An upright actuator, 60 mm square, hangs beside a simulator's frame between two equal plates, one on its front face and one on its rear. You design that plate. Origin: the actuator's axis at floor level.

Two 50 mm frame tubes pass at right angles to the plate at x -70, z 98 and 166; the plate is welded to both. The actuator's body runs from z 65 to 205. Four M5 screws at x ±24, z 150 and 170 fix it to one plate only, so that plate must take the full 4.2 kN upward peak alone. The same face has an open key track, 8 mm wide from z 76 to 134, which the plate must close. A tray lies below z 65, screwed to the actuator's foot and to a lug welded to the foot of each plate. A cross plate is welded between the two plates from x 31 to 36, up to z 125. 1,600 a year.

Because one plate may carry everything, I size it for 4.2 kN acting 70 mm from the tubes' axes. At the tubes' near side, x -45, the moment is 4.2 kN x 45 mm = 189 N m. The plate there is about 113 mm high and 5 mm thick, which gives 18 MPa in bending. But the load also acts 32.5 mm off the plate's middle, on the actuator's axis. That is 4.2 kN x 32.5 mm = 137 N m of twist, or about 145 MPa of shear in a lone plate by the thin-strip formula, roughly where mild steel yields. So the plate has no margin by itself: the cross plate, the second plate and the tray must hold the actuator upright, and the load test must be made on the whole welded bracket with its tray. Local stress round screws and welds will be much higher and needs a load test.

It is a flat laser-cut piece of mild steel. Two round cut-outs of 50.1 mm diameter fit the tubes and set the plate's height and angle in the welding jig. Welding to both tubes turns the offset load into a pair of forces 68 mm apart, instead of twisting one tube.

The plate stays solid over the key track and so keeps the key in. Outboard it widens to x 42 below z 125, which gives the cross plate an edge to be welded to. The screw holes are 6 mm for M5, with a spare pair at z 190. Both plates of a pair are the same part.

CAD program (FreeCAD, mm):

```python
"""Bracket cheek. One stands fore and one aft of each actuator, welded to both frame tubes: they carry its lift, and the tray does not.
Drawn lying flat: Y is the height z above the floor, and Z is the plate's thickness."""

import FreeCAD as App
import Part
from FreeCAD import Vector

TRACK = 620
TUBE_D = 50
PLATE_T = 5
COPE_D = TUBE_D + 0.1
SIDE_X = 240
HOOP_Z = 166
STUB_Z = 98
TRAY_Z = 60
TRAY_L = 704
FLOOR_Z = TRAY_Z + PLATE_T
BRACKET_TOP, BRACKET_WEB_X, BRACKET_WEB_TOP, BRACKET_REACH, BRACKET_STEP = 205, 31, 125, 58, (-35, 184)
BRACKET_XS, BRACKET_ZS, SPARE_Z, BRACKET_HOLE = (-24, 24), (150, 170), 190, 6

(step_x, step_z), toe = BRACKET_STEP, (TRAY_L - TRACK) / 2
plan = [(-BRACKET_REACH, FLOOR_Z), (toe, FLOOR_Z), (toe, BRACKET_WEB_TOP), (BRACKET_WEB_X, BRACKET_WEB_TOP), (BRACKET_WEB_X, BRACKET_TOP), (step_x, BRACKET_TOP), BRACKET_STEP, (-BRACKET_REACH, step_z)]
outline = Part.makePolygon([Vector(x, y, 0) for x, y in plan + plan[:1]])
cheek = Part.Face(outline).extrude(Vector(0, 0, PLATE_T))

corners = [
    e for e in cheek.Edges
    if abs(e.CenterOfMass.z - PLATE_T / 2) < 0.01
    and e.CenterOfMass.x > 1 - BRACKET_REACH
    and e.CenterOfMass.y > FLOOR_Z + 1
]
cheek = cheek.makeFillet(3, corners)

copes = [Part.makeCylinder(COPE_D / 2, PLATE_T + 2, Vector(SIDE_X - TRACK / 2, z, -1)) for z in (HOOP_Z, STUB_Z)]
holes = [Part.makeCylinder(BRACKET_HOLE / 2, PLATE_T + 2, Vector(x, z, -1)) for x in BRACKET_XS for z in (*BRACKET_ZS, SPARE_Z)]
cheek = cheek.cut(copes + holes)

result = cheek
Part.show(result)
```
